This shaft carries a vacuum pump's rotor above two bearings and lifts their oil. Heights are from the lower bearing's underside.
- Lower bearing: bore 20, z = 0 to 14. An oil nozzle screws in from below (M12 x 1, 12 long) and clamps its inner ring.
- Motor cage: bore 26, z = 39 to 111, shrunk on.
- Fixed oil lip: bore 31, z = 125 to 133.
- Slinger disc and upper bearing: bore 25, z = 134 to 149, then an M25 x 1.5 nut 7 thick.
- Oil must leave sideways at z = 161.
- Rotor hub: 1:10 taper, 22 at the large end, z = 164 to 200, then a 3 mm washer and an M16 x 1.5 nut 16 high.
- 13,500 rpm, 0.8 Nm, 17.7 kg rotating in all, oily vacuum.
- 200 a year.

Torque is no issue: 0.8 Nm on 22 mm gives under 1 MPa. Stiffness, true running and oil decide the shape.

I use 42CrMo4 bar bought hardened and tempered, so no heat treatment bends it later. It is turned, gun-drilled, and ground on the bearing seats, cage seat, taper and bearing shoulders, with relief grooves for the wheel. The bearing seats are 0.01 mm oversize and the cage seat 0.03.

Diameters step up from both ends to a 30 mm collar, so every part slides on from its own end. The collar clears the oil lip by 0.5 mm. The lower end stops 0.5 mm short of the bearing's face, so the nozzle clamps the ring and not the shaft. The taper ends 1 mm inside the hub, so the nut can draw it tight.

An 8 mm bore carries oil up to a 2 mm cross hole at z = 161. At the nozzle's thread, 3.7 mm of wall remains.

The part in CadQuery (millimetres):

```python
"""Shaft."""

import cadquery as cq

FOOT_H = 32
LEG_L = 148
Z_BASE = FOOT_H + LEG_L
LOWER_D = 20
LOWER_W = 14
UPPER_D = 25
UPPER_W = 12
COLUMN_FLANGE_T = 36
LOWER_Z = 46
MOTOR_Z = 91
REGISTER_Z = 166
MOTOR_L = 60
CAGE_BORE = 26
CAGE_RING = 6
Z_COLUMN = Z_BASE - COLUMN_FLANGE_T
Z_MOTOR = Z_COLUMN + MOTOR_Z
SLINGER_T = 3
UPPER_Z = 17
Z_RETAINER = Z_COLUMN + REGISTER_Z
Z_UPPER = Z_RETAINER + UPPER_Z
Z_SHAFT = Z_COLUMN + LOWER_Z
SHAFT_END = 0.5
SHAFT_D = 25
SHAFT_COLLAR_D = 30
BEARING_FIT = 0.01
SHRINK_FIT = 0.03
CAGE_FROM = Z_MOTOR - CAGE_RING - Z_SHAFT
CAGE_TO = CAGE_FROM + MOTOR_L + 2 * CAGE_RING
JOURNAL = Z_UPPER - SLINGER_T - Z_SHAFT
LOCK_FROM = JOURNAL + SLINGER_T + UPPER_W
LOCK_TO = LOCK_FROM + 10  # M25 x 1.5
TAPER_D, TAPER_L, TAPER, TAPER_FROM = 22, 36, 1 / 10, LOCK_TO + 5
TAPER_TO = TAPER_FROM + TAPER_L - 1
TAPER_END_D = TAPER_D - TAPER * (TAPER_TO - TAPER_FROM)
NUT_M = 16
SHAFT_L = TAPER_TO + 23
SHAFT_RELIEFS = [(LOWER_D - 0.6, LOWER_W - 2, LOWER_W), (CAGE_BORE - 0.6, CAGE_TO - 2, CAGE_TO),
                 (UPPER_D - 0.6, JOURNAL, JOURNAL + 1.3), (UPPER_D - 2.3, LOCK_FROM - 1.5, LOCK_FROM + 1.5),
                 (NUT_M - 2.3, TAPER_TO, TAPER_TO + 3)]
OIL_BORE, OIL_JET_D, OIL_JET_Z = 8, 2, LOCK_TO + 2
NOZZLE_M = 12
NOZZLE_PITCH = 1
NOZZLE_THREAD = 12


def turned(*corners):
    """Revolves a half section; a corner is (diameter, z)."""
    return (
        cq.Workplane("XZ")
        .polyline([(d / 2, z) for d, z in corners])
        .close()
        .revolve(360, (0, 0), (0, 1))
    )


def ring(bore, d, low, high):
    return cq.Workplane("XY", origin=(0, 0, low)).circle(d / 2).circle(bore / 2).extrude(high - low)


def bore(d, depth):
    return cq.Workplane("XY").circle(d / 2).extrude(depth)


def shaft_blank(stock=0):
    """The outline; stock is what the lathe leaves on the ground diameters, and half of it stays on the bearings' shoulders."""
    lower, upper = LOWER_D + BEARING_FIT + stock, UPPER_D + BEARING_FIT + stock
    cage, taper, low, high = CAGE_BORE + SHRINK_FIT + stock, TAPER_D + stock, LOWER_W - stock / 2, JOURNAL + stock / 2
    lead = 0.5 + stock / 2
    return turned(
        (0, SHAFT_END), (lower - 2 * lead, SHAFT_END), (lower, SHAFT_END + lead), (lower, low), (SHAFT_D, low),
        (SHAFT_D, CAGE_FROM - 2), (cage, CAGE_FROM + 2 * stock), (cage, CAGE_TO), (SHAFT_COLLAR_D, CAGE_TO),
        (SHAFT_COLLAR_D, high), (upper, high), (upper, LOCK_FROM - 1), (UPPER_D, LOCK_FROM + 1),
        (UPPER_D, LOCK_TO - 1), (UPPER_D - 2, LOCK_TO), (taper, LOCK_TO), (taper, TAPER_FROM),
        (TAPER_END_D + stock, TAPER_TO), (NUT_M, TAPER_TO), (NUT_M, SHAFT_L - 1), (NUT_M - 2, SHAFT_L), (0, SHAFT_L),
    )


shaft = shaft_blank()
for root, low, high in SHAFT_RELIEFS:
    shaft = shaft.cut(ring(root, SHAFT_COLLAR_D, low, high))

oil_jet = cq.Workplane("XZ", origin=(0, 0, OIL_JET_Z)).circle(OIL_JET_D / 2).extrude(TAPER_D, both=True)
shaft = (
    shaft
    .cut(bore(OIL_BORE, OIL_JET_Z + OIL_JET_D))
    .cut(bore(NOZZLE_M, NOZZLE_THREAD + 2))
    .cut(bore(NOZZLE_M - NOZZLE_PITCH, NOZZLE_THREAD + 5))
    .cut(oil_jet)
)

result = shaft
```
